One side of an 8 kg transformer needs a bracket that joins its core to a cabinet's back panel. The panel may be upright.

Datums are the panel's surface, the core's flat face (square to the panel) and the core's middle.
- The core is 133.2 mm wide and rests on the panel. Two 4.8 mm clamping bolts pass through it, 55.5 mm either side of the middle and 11.1 mm above the panel. They wear insulating sleeves 6.4 mm across, which enter the bracket.
- The panel has M6 holes 58 mm either side of the middle, 17 to 20 mm from the core's face.
- A coil overhangs the bracket from 22.4 mm above the panel.

The worst load is a 94 N pull away from the panel, with the transformer hanging from this side: 42 N from its weight and 52 N from a wire lifted at its terminals with 50 N. The terminals lie off the middle, so one screw takes up to 54 N. The bracket also helps to spread the bolts' clamping force. Cabinet air, dry. 10,000 a year.

An angle is enough: one leg against the core, one on the panel. It is stamped from 2 mm DC01 steel, then tumbled and zinc plated.

The pull acts at two screws, up to 20 mm from the core and 8.6 mm from the bracket's ends. Spread at 45°, the worse screw's 54 N bends 28.6 mm of the length, so the bend sees 54 x 20 / (28.6 x 2² / 6) = 57 N/mm², well below the yield of at least 140 N/mm². The thickness serves the clamping more than the hanging.

- **Length:** the core's full 133.2 mm.
- **Upright leg:** 18.5 mm, below the coil. Its 7 mm holes pass the sleeves with 0.6 mm to spare. Its top edge dips between the bolts.
- **Panel leg:** 32 mm, with two slots of 8 x 21 mm running away from the core. They cover the range of hole positions and give an M6 screw 2 mm of play sideways.
- **Bend:** 1.5 mm inside radius, a little under the thickness.

Two 4 mm holes lie between the slots.

CAD program (OpenSCAD, mm):

```openscad
// Foot.

$fn = 96;

LEG = 22.2;
CORE_W = 6 * LEG;
BOLT_Y = (CORE_W - LEG) / 2;
BOLT_EDGE = LEG / 2;
BOLT_HOLE = 7;
STEEL_T = 2;
FOOT_W = 32;
FOOT_H = 18.5;
FOOT_R = 1.5;
FOOT_DIP = 12.5;
FOOT_DIP_TOP = 40.5;
FOOT_DIP_LOW = 34;
MOUNT_X = 17;
MOUNT_Y = 58;
MOUNT_L = 21;
MOUNT_W = 8;
SMALL_HOLE_Y = 45.5;
SMALL_HOLE = 4;
eps = 0.01;

// Rectangle with only the corner at the origin rounded
module rounded_corner(r) {
    hull() {
        translate([r, r]) circle(r);
        translate([r, 0]) square([FOOT_W - r, FOOT_H]);
        translate([0, r]) square([FOOT_W, FOOT_H - r]);
    }
}

module angle() {
    difference() {
        rounded_corner(FOOT_R + STEEL_T);
        translate([STEEL_T, STEEL_T]) rounded_corner(FOOT_R);
    }
}

module slot(length, width) {
    hull()
        for (s = [-1, 1])
            translate([s * (length - width) / 2, 0]) circle(d = width);
}

// Dip and bolt holes in the upright leg
module upright_cuts() {
    polygon([
        [-FOOT_DIP_LOW, FOOT_DIP],
        [FOOT_DIP_LOW, FOOT_DIP],
        [FOOT_DIP_TOP, FOOT_H],
        [FOOT_DIP_TOP, FOOT_H + eps],
        [-FOOT_DIP_TOP, FOOT_H + eps],
        [-FOOT_DIP_TOP, FOOT_H]
    ]);
    for (s = [-1, 1])
        translate([s * BOLT_Y, BOLT_EDGE]) circle(d = BOLT_HOLE);
}

// Mounting slots and small holes in the flat leg
module base_cuts() {
    for (s = [-1, 1]) {
        translate([MOUNT_X, s * MOUNT_Y]) slot(MOUNT_L, MOUNT_W);
        translate([MOUNT_X, s * SMALL_HOLE_Y]) circle(d = SMALL_HOLE);
    }
}

difference() {
    rotate([90, 0, 0])
        linear_extrude(CORE_W, center = true) angle();
    translate([-eps, 0, 0])
        rotate([90, 0, 90])
            linear_extrude(STEEL_T + 2 * eps) upright_cuts();
    translate([0, 0, -eps])
        linear_extrude(STEEL_T + 2 * eps) base_cuts();
}
```
